Close the front and top of a dispenser's cross beam, 300 times a year, so that it can be taken off with the carriage in place. Sizes are x from the middle, y from the machine's front, z from the bench. The beam's top edge, at z 543.5, has M3 threads at x ±205, y 342. Spacers with front faces at y 304, filling z 419 to 539, have M3 threads at x ±239.5, z 436 and 522. Column covers fill |x| 215 to 245 from y 310 to 434, up to z 545. The carriage runs ahead of y 301, above z 549 and below z 411. From below it reaches in by a neck at y 312.5 to 320.5, which widens above z 417 to a slide with its front at y 310. A cable chain's end is screwed on top with two M3 screws at x −179, y 412 and 426; its lines rise near x −203, y 419. A split rubber grommet in the cover's cable opening closes round them. The rear cover closes the beam's underside from y 322, and its back out to y 435.5. Fingers must stay out.

One folded sheet does both faces: 1.5 mm DC01, laser-cut, bent and painted. The front stands at y 302.5, 1.5 mm behind the carriage.

A lower lip turns in as far as y 311. It stiffens the long edge, stops 1.5 mm short of the moving neck, and leaves a slot of 11 mm to the rear cover, narrower than the 12 mm test finger.

Removal sets the rest. Drawn 1.2 mm forward, the lip's edge comes to y 309.8 and clears the column covers and the slide. Lifted 3.5 mm, the top's underside passes over them at z 547, and the lip passes under the spacers. The sheet then slides out to the right.

For the same reason the cable opening is a notch, 24 mm wide and open to the left, which leaves the lines where they are. The top narrows to x ±214.7 between the column covers. The chain's screws go into clinch nuts, because 1.5 mm of sheet holds too little thread.

The model, in FreeCAD:

```python
"""Beam cover. With the chain's end unscrewed it lifts a little and slides out to the right, behind the carriage, which bares the X rails and belt."""

import math
import FreeCAD as App
import Part
from FreeCAD import Vector

SHEET = 1.5
SEAM = 0.3
CLEAR = {3: 3.4, 4: 4.5, 5: 5.5, 6: 6.6, 8: 9}
CLINCH = {3: 4.2, 4: 5.4}  # holes for self-clinching nuts and standoffs; no thread is cut in sheet
HALF_W = 245
COLUMN_IN, COLUMN_Y, TOP_Z = 215, (310, 434), 545
BEAM_Z, BEAM_SEAT_Y = 413, 338
BEAM_MID = (BEAM_Z + TOP_Z) / 2
SPACER_T = 6
BEAM_FRONT, BEAM_EDGE_R = COLUMN_Y[0] - SPACER_T - SHEET, 5
BEAM_SCREW_X, BEAM_SCREWS_Z, BEAM_TOP_SCREW_X, BEAM_TOP_SCREW_Y = 239.5, (BEAM_MID - 43, BEAM_MID + 43), 205, BEAM_SEAT_Y + 4
X_SLOT = (311, 322)
CHAIN_Y = 419
CHAIN_PITCH = 18
CHAIN_TURN_X = 113
CHAIN_FIXED, CHAIN_LOWER = 11, 4  # links that never move; links of the lower run that do
CHAIN_END_SCREWS = [(-22, -7), (-22, 7)]
CHAIN_HOLE = ((SEAM - COLUMN_IN, -191), (CHAIN_Y - 12, CHAIN_Y + 12))
CHAIN_PIN_X = CHAIN_TURN_X - (CHAIN_FIXED + CHAIN_LOWER) * CHAIN_PITCH  # the chain's fixed end

DOWN = Vector(0, 0, -1)
BACK = Vector(0, 1, 0)
SIDES = (-1, 1)

FOLD = 2 * SHEET  # outer radius of a bend in the covers

flat, step, narrow = BEAM_FRONT + BEAM_EDGE_R, COLUMN_Y[0] - SEAM, COLUMN_IN - SEAM
back = COLUMN_Y[1] + SHEET


def skin(depth):
    """One side of the bent sheet in section, at a depth below its outer face: its two ends and its edges."""
    def point(y, z):
        return Vector(-HALF_W, y, z)

    front, top, bottom = BEAM_FRONT + depth, TOP_Z - depth, BEAM_Z + depth
    upper_y, upper_z = flat, TOP_Z - BEAM_EDGE_R
    lower_y, lower_z = BEAM_FRONT + FOLD, BEAM_Z + FOLD
    upper = (BEAM_EDGE_R - depth) * math.sqrt(0.5)
    lower = (FOLD - depth) * math.sqrt(0.5)
    start, end = point(back, top), point(X_SLOT[0], bottom)
    edges = [
        Part.LineSegment(start, point(upper_y, top)),
        Part.Arc(point(upper_y, top), point(upper_y - upper, upper_z + upper), point(front, upper_z)),
        Part.LineSegment(point(front, upper_z), point(front, lower_z)),
        Part.Arc(point(front, lower_z), point(lower_y - lower, lower_z - lower), point(lower_y, bottom)),
        Part.LineSegment(point(lower_y, bottom), end),
    ]
    return start, end, [e.toShape() for e in edges]


outer_start, outer_end, outer = skin(0)
inner_start, inner_end, inner = skin(SHEET)
section = Part.Wire([
    *outer,
    Part.makeLine(outer_end, inner_end),
    *reversed(inner),
    Part.makeLine(inner_start, outer_start),
])
cover = Part.Face(section).extrude(Vector(2 * HALF_W, 0, 0))

cuts = []

# behind the step, the top and the lower lip fit between the columns
for side in SIDES:
    x = narrow if side > 0 else -HALF_W - 1
    cuts.append(Part.makeBox(HALF_W + 1 - narrow, back + 1 - step, TOP_Z - BEAM_Z + 2, Vector(x, step, BEAM_Z - 1)))

# screws in the front and the top
for side in SIDES:
    for h in BEAM_SCREWS_Z:
        cuts.append(Part.makeCylinder(CLEAR[3] / 2, SHEET + 2, Vector(side * BEAM_SCREW_X, BEAM_FRONT - 1, h), BACK))
    cuts.append(Part.makeCylinder(CLEAR[3] / 2, SHEET + 2, Vector(side * BEAM_TOP_SCREW_X, BEAM_TOP_SCREW_Y, TOP_Z + 1), DOWN))

# slot for the chain, open to the left
hole_x, hole_y = CHAIN_HOLE
slot = Part.makeBox(hole_x[1] + HALF_W, hole_y[1] - hole_y[0], SHEET + 2, Vector(-HALF_W, hole_y[0], TOP_Z - SHEET - 1))
corners = [e for e in slot.Edges if e.BoundBox.ZLength > 1 and abs(e.CenterOfMass.x - hole_x[1]) < 0.01]
cuts.append(slot.makeFillet(4, corners))

# clinch holes for the chain's end
for x, y in CHAIN_END_SCREWS:
    cuts.append(Part.makeCylinder(CLINCH[3] / 2, SHEET + 2, Vector(CHAIN_PIN_X + x, CHAIN_Y + y, TOP_Z + 1), DOWN))

for tool in cuts:
    cover = cover.cut(tool)

result = cover.removeSplitter()
Part.show(result)
```
